This board closes an aquarium cabinet and carries the tank: 6.7 kPa over its whole face, for years, in damp air. We need 1,000 a year.

Measure x from the cabinet's middle and y from its mid-depth, rear positive.
- Sides: inner faces at x = ±778, with shoulders that reach 6 mm further out.
- Partitions: 18 mm thick, centred on x = ±101.
- Room in depth: y = -279, where pressed fronts stop, to y = 300.
- Back panels: 6 mm thick, from y = 284 to 290.
- Plumbing: a 48 mm washer must pass up at (-590, 200), and a 22 mm hose with two leads at (-715, 210).
- Stiffening rails: 25 mm thick, under the front edge, centred on x = ±444.
- Screwed underneath: lamp drivers at x = 260 and 340, y = -85 and 125; a front latch at x = ±14, y = -266.5; a cord saddle at x = 400, y = 241 and 269.

The widest span is 668 mm between side and partition. A strip there sees 6.7 × 0.668² / 8 = 0.37 kN·m per metre, which is 3.6 MPa in a 25 mm board. I use exterior plywood, routed and painted on faces and edges.

The board is 1,568 × 579 mm, so its ends lie on the sides' shoulders. Cams 34 mm from each end pull the sides in, and their bolts run in 8 mm end bores. The partitions get three dowels and two cam bolts each. The dowel holes are 17 mm deep and leave 8 mm under the tank.

Two 70 mm cut-outs pass the plumbing. The washer has 11 mm all round before any lining, and 55 mm of wood remains between the holes. A groove 6.4 mm wide and 6 mm deep holds the back panels. Four dowel holes over each rail place it for gluing, and pilot holes mark every fitting.

CAD program (OpenSCAD, mm):

```openscad
// Top. Lies upside down, so left and right change places.

$fn = 96;

LENGTH = 1600;
DEPTH = 600;
BOARD = 18;
SIDE_T = 22;
DECK = 25;
BACK_T = 6;
REBATE = 6;
PLAY = 0.4;
CENTRE_W = 200;
GAP = 2;
PUSH_GAP = 3;
BACK_Y = 287;
TOP_RAIL_DOWELS = [-300, -100, 100, 300];
DOOR_Y = -DEPTH / 2 + BOARD;
FRONT_Y = DOOR_Y + PUSH_GAP;
CARCASS_D = DEPTH / 2 - FRONT_Y;
CARCASS_Y = (DEPTH / 2 + FRONT_Y) / 2;
SIDE_X = LENGTH / 2 - SIDE_T;
PARTITION_X = (CENTRE_W + GAP) / 2;
DECK_L = 2 * (SIDE_X + REBATE);
BAY_W = SIDE_X - PARTITION_X - BOARD / 2;
BAY_X = SIDE_X - BAY_W / 2;
TOP_RAIL_Y = FRONT_Y + DECK / 2;
PILOT_D = 2.5;
PILOT_DEPTH = 15;
CAM_D = 15;
CAM_DEPTH = 13.5;
CAM_BACK = 34;
CAM_YS = [-160, 160];
BOLT_L = 11;
BOLT_PILOT = 5;
BOLT_DROP = 9;
DOWEL_D = 8;
DOWEL_IN = 16;
DOWEL_YS = [-240, 0, 240];
LATCH_SCREWS = 28;
RUNNER_SCREW_L = 20;
SHAFT_AT = [-715, 210];
DRAIN_AT = [-590, 200];
CUT_OUT = 70;
DRIVER_XS = [260, 340];
DRIVER_Y = 20;
DRIVER_SCREWS = 210;
SADDLE_AT = [400, 255];
SADDLE_SCREWS = 28;
SIGNS = [-1, 1];
SADDLE_POINTS = [for (s = SIGNS) [SADDLE_AT[0], SADDLE_AT[1] + s * SADDLE_SCREWS / 2]];
TOP_RAIL_POINTS = [for (s = SIGNS, x = TOP_RAIL_DOWELS) [s * BAY_X + x, TOP_RAIL_Y]];
DRIVER_POINTS = [for (x = DRIVER_XS, s = SIGNS) [x, DRIVER_Y + s * DRIVER_SCREWS / 2]];
EPS = 0.01;

// Holes go down from the face at z = 0.
module holes(points, d, depth) {
    for (p = points)
        translate([p[0], p[1], -depth])
            cylinder(d = d, h = depth + EPS);
}

module bolt_holes() {
    for (y = CAM_YS)
        translate([DECK_L / 2 - CAM_BACK, y, -BOLT_DROP])
            rotate([0, 90, 0])
                cylinder(d = DOWEL_D, h = CAM_BACK + EPS);
}

module make_deck() {
    difference() {
        translate([-DECK_L / 2, CARCASS_Y - CARCASS_D / 2, -DECK])
            cube([DECK_L, CARCASS_D, DECK]);
        translate([-DECK_L / 2 - EPS, BACK_Y - PLAY / 2 - (BACK_T + PLAY) / 2, -REBATE])
            cube([DECK_L + 2 * EPS, BACK_T + PLAY, REBATE + EPS]);
        holes([for (s = SIGNS, y = CAM_YS) [s * (DECK_L / 2 - CAM_BACK), y]], CAM_D, CAM_DEPTH);
        bolt_holes();
        mirror([1, 0, 0]) bolt_holes();
        holes([for (s = SIGNS, y = CAM_YS) [s * PARTITION_X, y]], BOLT_PILOT, BOLT_L + 1);
        holes([for (s = SIGNS, y = DOWEL_YS) [s * PARTITION_X, y]], DOWEL_D, DOWEL_IN + 1);
    }
}

difference() {
    make_deck();
    mirror([1, 0, 0]) {
        holes([SHAFT_AT, DRAIN_AT], CUT_OUT, DECK + EPS);
        holes(DRIVER_POINTS, PILOT_D, PILOT_DEPTH);
        holes(SADDLE_POINTS, PILOT_D, RUNNER_SCREW_L - 1);
    }
    holes([for (s = SIGNS) [s * LATCH_SCREWS / 2, TOP_RAIL_Y]], PILOT_D, PILOT_DEPTH);
    holes(TOP_RAIL_POINTS, DOWEL_D, DOWEL_IN + 1);
}
```
